Body of a small servo; it holds motor, sensor and gear pins in line. Sizes in mm; Z from the servo's underside, X from mid-length.
- Passes a 41 x 20.5 opening.
- Top cover: seam Z 24.4, 40 x 19.8 outside. Bottom cover: seat Z 2.6.
- Four 2.0 screws run through at X ±17.6, Y ±7.5.
- Motor, from below: 17.1 x 18, axis X 10.15, face Z 21.8; boss 5.0 x 1.2; M1.6 holes at Y ±5; vent hole 2.0, offset 4.4, 4.4. Its pinion reaches Z 25.7.
- Sensor: 11 square, 5 thick, axis X -10.1, face Z 20.3, bush 4.6 x 2.5, shaft 3.0 up to Z 32.4; must not turn.
- Output gear: bore 5.16, rests at Z 28.6, up to 65 N sideways.
- Pins 1.5: X 1.15 from Z 22.3, X 10.15 from Z 27.6. Their gears rest at Z 23.95 and 29.6; the second is hollow, 7.7 inside, and its wheel has radius 7.71, Z 24.9 to 26.3.
- Lower wheel: radius 7.85, Z 23.5 to 24.5, X 1.15.
- Lead outlet at the sensor end, 5.4 wide, up to Z 5.6.
- -20 to 60 °C; 200,000 a year.

Motor, pins and output must keep their centres, so one moulding carries them all on a 1.3 mm deck. I mould it in ABS with 1.1 mm walls and 0.5 degree draft.

The output turns on a hollow spigot of 5.1 mm, which leaves the sensor's shaft a way through. With 65 N acting 1.8 mm above its root, the spigot sees about 11 MPa.

The end pin stands right over the motor pinion. A tower bridges the pinion, open on the side where the lower wheel reaches in, and its cap fits inside the hollow gear. Both pins press into 1.48 mm seats.

Two hooks clip the sensor; a window in the deck lets the steel form each one. Four crush ribs stop the body turning. The motor's boss centres in a 5.03 mm seat, and a peg in its vent hole allows one way round only. Ribs stiffen the deck on the sensor side, and a 0.8 mm lip locates the top cover.

CAD program (CadQuery, mm):

```python
"""Middle case."""

import math
import cadquery as cq

DRAFT = 0.5
SHUT_DRAFT = 4  # where steel shuts on steel
WALL = 1.1
FIT = 0.05  # a side, between case pieces
LEAD_IN = 0.3
ROOT_R = 0.3  # inside corners
CASE_L, CASE_W, CORNER_R = 40.0, 19.8, 1.1  # at the seam; it tilts into the standard tray opening of 41 x 20.5
RIM_Z = 2.0
SEAM_Z = 24.4
SEAM_BREAK = 0.15
SCREW_PITCH = (35.2, 15.0)
STAGE_1 = {"module": 0.3, "pinion": 9, "wheel": 51, "shift": 0.35}
STAGE_2 = {"module": 0.3, "pinion": 10, "wheel": 50, "shift": 0.3}
STAGE_4 = {"module": 0.5, "pinion": 13, "wheel": 32, "shift": 0}
OUTPUT_X = -10.1
CENTRE_X = OUTPUT_X + STAGE_4["module"] * (STAGE_4["pinion"] + STAGE_4["wheel"]) / 2
MOTOR_X = CENTRE_X + STAGE_1["module"] * (STAGE_1["pinion"] + STAGE_1["wheel"]) / 2
CENTRE_PIN_Z, END_PIN_Z = 22.3, 27.6
PIN_SEAT_D = 1.48
PIN_LEAD_IN = 0.2
DECK_BOSS_D = 3.2
FIRST_Z = 23.5
FIRST_RECESS = (3.6, 0.45)
SECOND_Z = 24.9
HAT_DEPTH = 4.7
EDGE_R = 0.6
SCREW_BOSS_R = 1.9
SEAT_Z, RIM_T = 2.6, 0.7
DECK_UNDER_Z, DECK_Z = 21.8, 23.1
LIP_T, LIP_H = 0.9, 0.8
POST_R, SCREW_HOLE_D = 2.3, 2.15
PEDESTAL_D = 6.2
PEDESTAL_Z = 25.5
SPIGOT_D = 5.1
SPIGOT_BORE = 3.35
SPIGOT_Z = 28.6
DECK_RIB_T, DECK_RIB_Z = 1.5, 25.4
TOWER_D, TOWER_W, TOWER_BORE, TOWER_ROOF_Z, TOWER_CAP_D, TOWER_CAP_FLAT = 7.0, 6.5, 4.6, 26.6, 4.4, 1.6
MOTOR_SEAT_D, MOTOR_SEAT_LEAD_IN, MOTOR_SCREW_HOLE_D, MOTOR_PEG = 5.03, 0.15, 1.8, (1.6, 0.8)
GEAR_ROOM = 0.3
GEAR_ENTRY, GEAR_ENTRY_ROOM = 0.65, 0.15  # the first gear comes down this far off its pin, past the tower's cap, and is nudged into mesh
CRADLE_X, CRADLE_H, CRADLE_PLAY = 4.0, 8.0, 0.1
HOOK_X, HOOK_W, HOOK_T, HOOK_BARB, HOOK_NOSE, HOOK_PLAY, WINDOW_W = 2.9, 3.6, 0.95, 0.4, 1.6, 0.15, 1.5
POT_RIB_Y, POT_RIB_T, POT_RIB_L, POT_RIB_H, POT_RIB_NOSE = 3.9, 0.9, 1.5, 3.0, 0.8
CRUSH = 0.04  # how far a crush rib stands into what it grips
BOARD_T = 1.0
MOTOR_D = 17.1
MOTOR_L = 18.0
MOTOR_HOLE_PITCH = 10.0
MOTOR_VENT_AT = (4.4, 4.4)
BOARD_Z = DECK_UNDER_Z - MOTOR_L - BOARD_T  # the board lies against the motor's end cap
POT_Z, POT_W, POT_H, POT_BUSH_D, POT_BUSH_H, POT_SEAT_D = 20.3, 11.0, 5.0, 4.6, 2.5, 7.0
BARB_Z = POT_Z - POT_H - HOOK_PLAY
WIRE_D = 1.2
WIRE_Z = BOARD_Z + BOARD_T + WIRE_D / 2
GROMMET_NECK_W = 5.4
GROMMET_H = 3.0


def lean(height, angle=DRAFT):
    return height * math.tan(math.radians(angle))


def tip_radius(stage):
    return stage["module"] * (stage["wheel"] / 2 + 1 - stage["shift"])


def case_outline(z, inset=0.0):
    """The case's outline at height z; its draft makes it wider toward the bottom."""
    grow = lean(SEAM_Z - z) - inset
    outline = cq.Sketch().rect(CASE_L + 2 * grow, CASE_W + 2 * grow).vertices().fillet(max(CORNER_R + grow, LEAD_IN)).reset()
    return cq.Workplane(origin=(0, 0, z)).placeSketch(outline)


def corner_blocks(z, radius, height):
    """Four blocks, each rounded about a screw and reaching out to its corner of the case."""
    size = radius + CASE_W / 2 - SCREW_PITCH[1] / 2 - WALL / 2
    return (
        cq.Workplane(origin=(SCREW_PITCH[0] / 2 - radius, SCREW_PITCH[1] / 2 - radius, z))
        .rect(size, size, centered=False)
        .extrude(height)
        .edges("|Z and <X and <Y")
        .fillet(radius)
        .mirror("YZ", (0, 0, 0), union=True)
        .mirror("XZ", (0, 0, 0), union=True)
    )


def disc(z, diameter, x=0.0):
    return cq.Workplane(origin=(x, 0, z)).circle(diameter / 2)


def oblong(z, x0, x1, y0, y1):
    return cq.Workplane(origin=((x0 + x1) / 2, (y0 + y1) / 2, z)).rect(abs(x1 - x0), abs(y1 - y0))


def loft(sections, ruled=False):
    return cq.Workplane(obj=cq.Solid.makeLoft([section.val() for section in sections], ruled))


def hook_section(z, side, near, far):
    """A level section through a potentiometer hook or its window, from near to far off the case's middle plane."""
    half = HOOK_W / 2 - lean(DECK_UNDER_Z - z, SHUT_DRAFT)
    x = OUTPUT_X - side * HOOK_X
    return oblong(z, x - half, x + half, side * near, side * far)


def hook_window(side):
    """The two end sections of the room in front of a hook, from its barb up through the deck."""
    face, rise = POT_W / 2 + FIT, DECK_Z - BARB_Z
    return [hook_section(BARB_Z, side, face - WINDOW_W + lean(rise, SHUT_DRAFT), face), hook_section(DECK_Z, side, face - WINDOW_W, face + lean(rise))]


def cable_notch():
    """End view of the grommet's notch in the middle case."""
    top = SEAT_Z + GROMMET_H
    low, high = (GROMMET_NECK_W / 2 + lean(WIRE_Z - z, SHUT_DRAFT) for z in (RIM_Z, top))
    return (
        cq.Workplane("YZ", origin=(-CASE_L / 2, 0, 0))
        .polyline([(-low, RIM_Z), (low, RIM_Z), (high, top), (-high, top)])
        .close()
    )


first_room = tip_radius(STAGE_1) + GEAR_ROOM
hook_y = POT_W / 2 + FIT
case = case_outline(RIM_Z).extrude(SEAM_Z - RIM_Z, taper=DRAFT).faces(">Z").edges().chamfer(SEAM_BREAK)

# The room under the deck, with a screw post in each corner and two ribs that cradle the motor
depth = DECK_UNDER_Z - SEAT_Z
grow = lean(SEAM_Z - SEAT_Z) - WALL
post_r = POST_R - lean(depth)
floor_plan = (
    cq.Sketch()
    .rect(CASE_L + 2 * grow, SCREW_PITCH[1] - 2 * post_r)
    .rect(SCREW_PITCH[0] - 2 * post_r, CASE_W + 2 * grow)
    .clean()
    .vertices("not (>X or <X or >Y or <Y)")
    .fillet(post_r)
    .reset()
    .vertices(">X or <X or >Y or <Y")
    .fillet(EDGE_R)
    .reset()
    .push([(MOTOR_X, 0)])
    .circle(MOTOR_D / 2 + CRADLE_PLAY + lean(depth))
    .reset()
    .clean()
)
room = (
    cq.Workplane(origin=(0, 0, SEAT_Z))
    .placeSketch(floor_plan)
    .extrude(depth, taper=DRAFT)
    .faces(">Z")
    .edges()
    .fillet(ROOT_R)
)
cradle = (
    cq.Sketch()
    .push([(CRADLE_X, 0)])
    .rect(WALL, CASE_W - WALL)
    .reset()
    .push([(MOTOR_X, 0)])
    .circle(MOTOR_D / 2 + CRADLE_PLAY, mode="s")
    .reset()
)
case = (
    case.cut(room)
    .union(cq.Workplane(origin=(0, 0, DECK_UNDER_Z)).placeSketch(cradle).extrude(-CRADLE_H, taper=DRAFT))
    .cut(case_outline(RIM_Z, RIM_T).extrude(SEAT_Z - RIM_Z, taper=DRAFT))
    .cut(cable_notch().extrude(2 * WALL, both=True))
)

# The lip that locates the top cover, and the sunken, ribbed deck inside it
lip = (
    case_outline(SEAM_Z, WALL + FIT)
    .extrude(LIP_H, taper=DRAFT)
    .faces(">Z")
    .edges()
    .chamfer(LEAD_IN - FIT)
    .cut(corner_blocks(SEAM_Z, SCREW_BOSS_R + GEAR_ROOM, LIP_H))
)
lip_z = SEAM_Z + LIP_H
wheels = cq.Workplane(origin=(CENTRE_X - GEAR_ENTRY / 2, 0, lip_z)).slot2D(GEAR_ENTRY + 2 * first_room, 2 * first_room)
deck_room = (
    case_outline(lip_z, WALL + FIT + LIP_T)
    .extrude(DECK_Z - lip_z, taper=DRAFT)
    .union(wheels.extrude(DECK_Z - lip_z, taper=DRAFT))
    .union(disc(lip_z, 2 * (tip_radius(STAGE_2) + GEAR_ROOM), MOTOR_X).extrude(DECK_Z - lip_z, taper=DRAFT))
    .cut(corner_blocks(DECK_Z, SCREW_BOSS_R + GEAR_ROOM, SEAM_Z - DECK_Z))
)
rib, rib_x, rib_y = DECK_RIB_T / 2, CASE_L / 2 - WALL - LIP_T / 2, CASE_W / 2 - WALL - LIP_T / 2
case = (
    case.union(lip)
    .cut(deck_room)
    .union(oblong(DECK_Z, OUTPUT_X - rib, OUTPUT_X + rib, -rib_y, rib_y).extrude(DECK_RIB_Z - DECK_Z, taper=DRAFT))
    .union(oblong(DECK_Z, -rib_x, OUTPUT_X, -rib, rib).extrude(DECK_RIB_Z - DECK_Z, taper=DRAFT))
)

# The output gear's spigot, with the potentiometer's seat under it
entry = disc(PEDESTAL_Z, 2 * (tip_radius(STAGE_1) + GEAR_ENTRY_ROOM), CENTRE_X - GEAR_ENTRY)
spigot = disc(PEDESTAL_Z, SPIGOT_D, OUTPUT_X).extrude(SPIGOT_Z - PEDESTAL_Z).faces(">Z").edges().chamfer(LEAD_IN)
case = (
    case.union(disc(DECK_Z, PEDESTAL_D, OUTPUT_X).extrude(PEDESTAL_Z - DECK_Z, taper=DRAFT))
    .cut(entry.extrude(DECK_Z - PEDESTAL_Z, taper=DRAFT))
    .union(spigot)
    .union(disc(DECK_UNDER_Z, POT_SEAT_D, OUTPUT_X).extrude(POT_Z - DECK_UNDER_Z, taper=DRAFT))
    .cut(disc(POT_Z, POT_BUSH_D + 2 * FIT, OUTPUT_X).extrude(POT_BUSH_H + 2 * FIT))
    .cut(disc(POT_Z, POT_BUSH_D + 2 * LEAD_IN, OUTPUT_X).extrude(LEAD_IN, taper=45))
    .cut(disc(POT_Z, SPIGOT_BORE, OUTPUT_X).extrude(SPIGOT_Z - POT_Z, taper=DRAFT))
)

# Two hooks that clip the potentiometer, each moulded through a window in the deck
for side in (1, -1):
    hook = loft([hook_section(DECK_UNDER_Z, side, hook_y - HOOK_BARB, hook_y + HOOK_T + lean(DECK_UNDER_Z - BARB_Z, 2 * DRAFT)),
                 hook_section(BARB_Z - LEAD_IN, side, hook_y - HOOK_BARB, hook_y + HOOK_T),
                 hook_section(BARB_Z - HOOK_NOSE, side, hook_y + 2 * FIT, hook_y + HOOK_T - FIT)], ruled=True)
    case = case.union(hook).cut(loft(hook_window(side)))

# Four crush ribs with a lead-in keep the potentiometer's body from turning
near = POT_W / 2 - CRUSH - lean(DECK_UNDER_Z - POT_Z)
for end in (1, -1):
    for y in (POT_RIB_Y, -POT_RIB_Y):
        case = case.union(
            loft([oblong(DECK_UNDER_Z - h, OUTPUT_X + end * (near + lean(h) + relief), OUTPUT_X + end * (near + POT_RIB_L - lean(h)),
                         y - POT_RIB_T / 2 + lean(h), y + POT_RIB_T / 2 - lean(h))
                  for h, relief in ((0, 0), (POT_RIB_H, 0), (POT_RIB_H + POT_RIB_NOSE, HOOK_BARB))], ruled=True)
        )

# The tower that bridges the motor pinion and carries the end pin; it is open toward the first gear
cap_z = SECOND_Z + HAT_DEPTH
tower_plan = (
    cq.Sketch()
    .circle(TOWER_D / 2)
    .push([(CENTRE_X + first_room - MOTOR_X + TOWER_D / 2, 0)])
    .rect(TOWER_D, TOWER_W, mode="i")
    .reset()
    .clean()
)
cap_plan = (
    cq.Sketch()
    .circle(TOWER_CAP_D / 2)
    .push([(TOWER_D / 2 - TOWER_CAP_FLAT, 0)])
    .rect(TOWER_D, TOWER_D, mode="i")
    .reset()
    .clean()
)
tower = (
    cq.Workplane(origin=(MOTOR_X, 0, DECK_Z))
    .placeSketch(tower_plan)
    .extrude(TOWER_ROOF_Z + WALL - DECK_Z, taper=DRAFT)
    .union(cq.Workplane(origin=(MOTOR_X, 0, TOWER_ROOF_Z)).placeSketch(cap_plan).extrude(cap_z - TOWER_ROOF_Z, taper=DRAFT))
)
case = case.union(tower).cut(disc(DECK_Z, TOWER_BORE, MOTOR_X).extrude(TOWER_ROOF_Z - DECK_Z, taper=SHUT_DRAFT))

# The motor's seat, its two screw holes, and a peg in its vent hole that lets it go in one way round only
motor_screw_holes = (
    cq.Workplane(origin=(MOTOR_X, 0, DECK_UNDER_Z))
    .rarray(1, MOTOR_HOLE_PITCH, 1, 2)
    .circle(MOTOR_SCREW_HOLE_D / 2)
    .extrude(DECK_Z - DECK_UNDER_Z)
)
peg = cq.Solid.makeCone(
    MOTOR_PEG[0] / 2 - PIN_LEAD_IN,
    MOTOR_PEG[0] / 2,
    MOTOR_PEG[1],
    cq.Vector(MOTOR_X + MOTOR_VENT_AT[0], MOTOR_VENT_AT[1], DECK_UNDER_Z - MOTOR_PEG[1]),
    cq.Vector(0, 0, 1),
)
case = (
    case.cut(disc(DECK_UNDER_Z, MOTOR_SEAT_D, MOTOR_X).extrude(DECK_Z - DECK_UNDER_Z))
    .cut(disc(DECK_UNDER_Z, MOTOR_SEAT_D + 2 * MOTOR_SEAT_LEAD_IN, MOTOR_X).extrude(LEAD_IN, taper=45))
    .cut(motor_screw_holes)
    .union(cq.Workplane(obj=peg))
)

# Pin seats and screw holes
case = case.union(disc(DECK_Z, DECK_BOSS_D, CENTRE_X).extrude(FIRST_Z + FIRST_RECESS[1] - DECK_Z, taper=SHUT_DRAFT))
for x, pin_z, mouth_z in ((CENTRE_X, CENTRE_PIN_Z, FIRST_Z + FIRST_RECESS[1]), (MOTOR_X, END_PIN_Z, cap_z)):
    case = case.cut(disc(pin_z, PIN_SEAT_D, x).extrude(mouth_z - pin_z))
    case = case.cut(disc(mouth_z, PIN_SEAT_D + 2 * PIN_LEAD_IN, x).extrude(-LEAD_IN, taper=45))
half = (SEAM_Z - SEAT_Z) / 2
for z, reach in ((SEAM_Z, -half), (SEAT_Z, half)):
    case = case.cut(
        cq.Workplane(origin=(0, 0, z))
        .rarray(*SCREW_PITCH, 2, 2)
        .circle(SCREW_HOLE_D / 2 + lean(half))
        .extrude(reach, taper=DRAFT)
    )

result = case
```
